Each tower of a foam cutting machine stands on four uprights; this is one of the rear pair. It stands on a levelling foot with an M10 stud, whose seat is 20 above the floor, and carries a 50 × 50 rail whose underside is at 2,780 and which is screwed down with M10. Rungs of 50 × 50 with M10 threads in their ends meet it on two adjoining faces: from the tower's other rear upright at 125 and 1,880 above the floor, and from the front at 160, 1,000 and 1,905. Cables, boxes and ties have to be fixed along it at heights settled later. It carries 1.2 kN at most. 48 a year.

Fixings at heights not yet known call for a slotted profile: nuts can go in anywhere along its four slots. I take 50 × 50 in 6063, sawn to 2,760 to fill the height between foot and rail. The load hardly matters, as 1,200 N on about 1,170 mm² is 1 MPa.

Both ends of the core are tapped M10, 30 deep, for the foot and the rail's screw. Five 11 mm cross holes take the rung screws, two one way and three the other, each opened to 17 through the slot's lips so that the head sinks in. All of them pass through the post's axis. The rung heights keep crossing holes at least 25 apart, so the screws miss each other. The end edges lie bare and are broken by 0.3.

CAD program (FreeCAD, mm):

```python
"""Mirrored back post. It rises along z from its lower end, which is 20 above the floor."""

import FreeCAD as App
import Part
from FreeCAD import Vector

X, Y, Z = Vector(1, 0, 0), Vector(0, 1, 0), Vector(0, 0, 1)
SIDES = (-1, 1)
PROFILE = 50
HALF = PROFILE / 2
PROFILE_EDGE = 2
SLOT = 10
SLOT_LIP = 4.5
SLOT_INSIDE = 20.2
SLOT_DEPTH = 13.5
SLOT_FLOOR = 17.4
CORE = 8.5  # takes an M10 tap
CORE_THREAD = 30
VOID = 9.6
VOID_PITCH = 34.8
HEAD_WAY = 17  # lets a screw's head through the lips onto the slot's floor
EDGE_BREAK = 0.3  # on cut edges that a hand meets
CLEAR = {10: 11}
FOOT = 20  # from the floor to a leg's end
TOWER_TOP = 2830
BACK_RUNGS = (125, 1880)
SIDE_RUNGS = (160, 1000, 1905)
LENGTH = TOWER_TOP - PROFILE - FOOT


def profile_outline():
    lip, floor, bevel = HALF - SLOT_LIP, HALF - SLOT_DEPTH, (SLOT_INSIDE - SLOT_FLOOR) / 2
    half = [(floor, SLOT_FLOOR / 2), (floor + bevel, SLOT_INSIDE / 2), (lip, SLOT_INSIDE / 2), (lip, SLOT / 2), (HALF, SLOT / 2), (HALF, HALF - PROFILE_EDGE)]
    side, outline = [(x, -y) for x, y in half[::-1]] + half, []
    for _ in range(4):
        outline += side
        side = [(-y, x) for x, y in side]
    return outline


points = [Vector(x, y, 0) for x, y in profile_outline()]
wires = [Part.makePolygon(points + points[:1])]
wires.append(Part.Wire(Part.Circle(Vector(0, 0, 0), Z, CORE / 2).toShape()))
for i in SIDES:
    for j in SIDES:
        corner = Vector((i * VOID_PITCH - VOID) / 2, (j * VOID_PITCH - VOID) / 2, 0)
        wires.append(Part.makePlane(VOID, VOID, corner).OuterWire)
bar = Part.makeFace(wires, "Part::FaceMakerBullseye").extrude(Z * LENGTH)

for pick in (min, max):
    end_face = pick(bar.Faces, key=lambda f: f.CenterOfMass.z)
    bar = bar.makeChamfer(EDGE_BREAK, end_face.Edges)

screws = [(z - FOOT, X, 10) for z in BACK_RUNGS] + [(z - FOOT, -Y, 10) for z in SIDE_RUNGS]
for z, side, size in screws:
    mouth = side * HALF + Z * z
    bar = bar.cut(Part.makeCylinder(CLEAR[size] / 2, PROFILE, mouth, -side))
    bar = bar.cut(Part.makeCylinder(HEAD_WAY / 2, SLOT_LIP, mouth, -side))

# Threads are drawn at their major diameter.
for z in (0, LENGTH - CORE_THREAD):
    bar = bar.cut(Part.makeCylinder(10 / 2, CORE_THREAD, Vector(0, 0, z)))

result = bar
Part.show(result)
```
